Hold a 10 kg battery down in a floor robot, yet free it with two screws.

- Datum: the middle of the pack's underside; y across the robot. The pack is 350 mm long in y and 180 high.
- Two M6 screws at y ±190 go down into the deck. The surface there is level with the pack's underside.
- Two foam pads, 4 mm thick, lie on the pack's top at y ±149 and should be squeezed by a quarter.
- Plug sockets on the pack's top begin 28 mm to one side of its middle line. A lifting handle lies sunk on that line, and may be covered.
- The part comes out upward through an opening 408 mm long in y.
- Jolts of 2 g leave 100 N upward, passed on by the pads.
- 300 a year, indoors, sometimes damp.

Two screws and a box to span suggest a hat-shaped strip. I laser-cut it from 2 mm aluminium 5052 and bend it four times. Inside it is 352 mm wide, 1 mm clear of the pack at each end, and 183 high, so the 4 mm pads are squeezed to 3.

It is 40 mm wide, 20 to each side of the middle line, and passes the sockets by 8 mm. It covers the handle, so nobody can lift the pack before the strap is off. The feet end at y ±202 and leave 2 mm on each side in the opening above.

The pads press 41 mm inboard of the screws. Each passes on 50 N, which bends the strip with at most 2.1 N m, or about 77 MPa. That is well within this alloy, so it needs no ribs.

The part in FreeCAD (millimetres):

```python
"""Battery strap."""

import FreeCAD as App
import Part
from FreeCAD import Vector

SIDES = (-1, 1)  # left, right
CLEAR = {3: 3.4, 4: 4.5, 5: 5.5, 6: 6.6, 8: 9}  # clearance holes, ISO 273 medium
BATTERY_SIZE = (110, 350, 180)
STRAP_W = 40
STRAP_SCREW_Y = 190
STRAP_FOOT = 202
SHEET = 2
GASKET_T = 3


def hat(foot, width, height, t=SHEET):
    """A hat section on z = 0 with the clear width and height given."""
    inner, outer = width / 2, width / 2 + t
    points = [
        (-foot, 0), (-inner, 0), (-inner, height), (inner, height), (inner, 0), (foot, 0),
        (foot, t), (outer, t), (outer, height + t), (-outer, height + t), (-outer, t), (-foot, t),
    ]
    return Part.Face(Part.makePolygon([Vector(0, y, z) for y, z in points + points[:1]]))


def round_bends(shape, corners, radius):
    """Fillets the edges along x through the (y, z) corners, on both sides."""
    centres = [Vector(0, s * y, z) for y, z in corners for s in SIDES]
    edges = [e for e in shape.Edges if any((e.CenterOfMass - c).Length < 1e-4 for c in centres)]
    return shape.makeFillet(radius, edges)


width = BATTERY_SIZE[1] + 2
height = BATTERY_SIZE[2] + GASKET_T
inner, outer = width / 2, width / 2 + SHEET

section = hat(STRAP_FOOT, width, height)
section.translate(Vector(-STRAP_W / 2, 0, 0))
strap = section.extrude(Vector(STRAP_W, 0, 0))

# the inside radius of the bends is the sheet thickness
strap = round_bends(strap, [(inner, height), (outer, SHEET)], SHEET)
strap = round_bends(strap, [(outer, height + SHEET), (inner, 0)], 2 * SHEET)

for s in SIDES:
    strap = strap.cut(Part.makeCylinder(CLEAR[6] / 2, 3 * SHEET, Vector(0, s * STRAP_SCREW_Y, -SHEET)))

result = strap
Part.show(result)
```
